Between the middle joint and the end joint of an artificial finger sits one short link, which replaces the middle finger bone.

- Datum: pivot C, with X toward pivot F.
- C (0, 0) and F (14.5, 0) are journals 4.47 mm across and 2.2 mm long, on which the link turns.
- D (3.75, -9.27) is an M3 screw. It clamps the journal of a pulling link against this one.
- That link pulls at D with an estimated 285 N at most, on a line 5.8 mm from C.
- The fingertip leaves 4.6 mm free round F.
- Sweat and daily use.
- The same link serves all three fingers of a set: 120 a year.

All three pivots lie in one plane, so a flat link does the job: 2 mm quarter-hard stainless 304, laser cut. On journals 2.2 mm long it keeps 0.2 mm of end float.

The pull makes 285 N x 5.8 mm = 1.65 N m about C. The outline follows it, with a 7 mm arm from C to D and a 6.5 mm arm that curves from D up to F. If that narrower arm carried the whole moment, it would see 1.65 N m / 14.1 mm³ = 117 MPa, against a yield of 515.

C and F are reamed to 4.5 mm. D stays a plain 3.1 mm hole, because the journal there is clamped and does not turn. The eye at F is 7 mm across, inside the room that the fingertip leaves.

The model, in build123d:

```python
"""Phalanx link."""

import math
from build123d import *

M3 = 3.0
SCREW_HOLE = 3.1  # takes an ISO metric screw M3
SHEET = 2
EYE = 7
BLEND = 2
C_TO_D, D_ANGLE = 10, -68
C_TO_F = 14.5
ARM = 6.5
EYE_BORE = 4.5
ORIGIN = Vector()


def polar(length, angle):
    return Vector(length, 0).rotate(Axis.Z, angle)


def heading(v):
    return math.degrees(math.atan2(v.Y, v.X))


POINT_D = polar(C_TO_D, D_ANGLE)
POINT_F = Vector(C_TO_F, 0)


def bent_line(points, radii):
    with BuildLine() as line:
        FilletPolyline(*points, radius=radii) if radii else Polyline(*points)
    return line.wire()


def strip(line, width):
    """A band of even width with round ends along a line."""
    edges = line.edges()
    with BuildSketch() as band:
        if len(edges) == 1:
            with Locations(line @ 0.5):
                SlotCenterToCenter(line.length, width, rotation=heading(line % 0))
        else:
            face = Face(line.offset_2d(width / 2))
            add(face if face.normal_at().Z > 0 else -face)
    return band.sketch


def bar(points, width, radii=()):
    return strip(bent_line(points, radii), width)


def rounds(places, d):
    with BuildSketch() as circles:
        with Locations(*places):
            Circle(d / 2)
    return circles.sketch


def link_outline(bars, eyes, eye=EYE, blend=BLEND):
    """Bars and round eyes as one face; growing it and shrinking it again blends its inside corners."""
    with BuildSketch() as outline:
        add([*bars, rounds(eyes, eye)])
        offset(amount=blend)
        offset(amount=-blend)
    return outline.sketch


def phalanx_outline():
    return link_outline([bar([(0, 0), POINT_D], EYE), bar([POINT_D, (10.5, -6.5), POINT_F], ARM, [10])], [POINT_F], blend=3)


outline = phalanx_outline()
eyes = [ORIGIN, POINT_F]
holes = [POINT_D]
tapped = ()
slot = None
sheet = SHEET

with BuildPart() as link:
    with BuildSketch():
        add(outline)
        if slot:
            add(slot, mode=Mode.SUBTRACT)
    extrude(amount=sheet)
    for places, d in ((eyes, EYE_BORE), (holes, SCREW_HOLE), (tapped, M3)):
        for place in places:
            with Locations(place):
                Hole(d / 2)

result = link.part
```
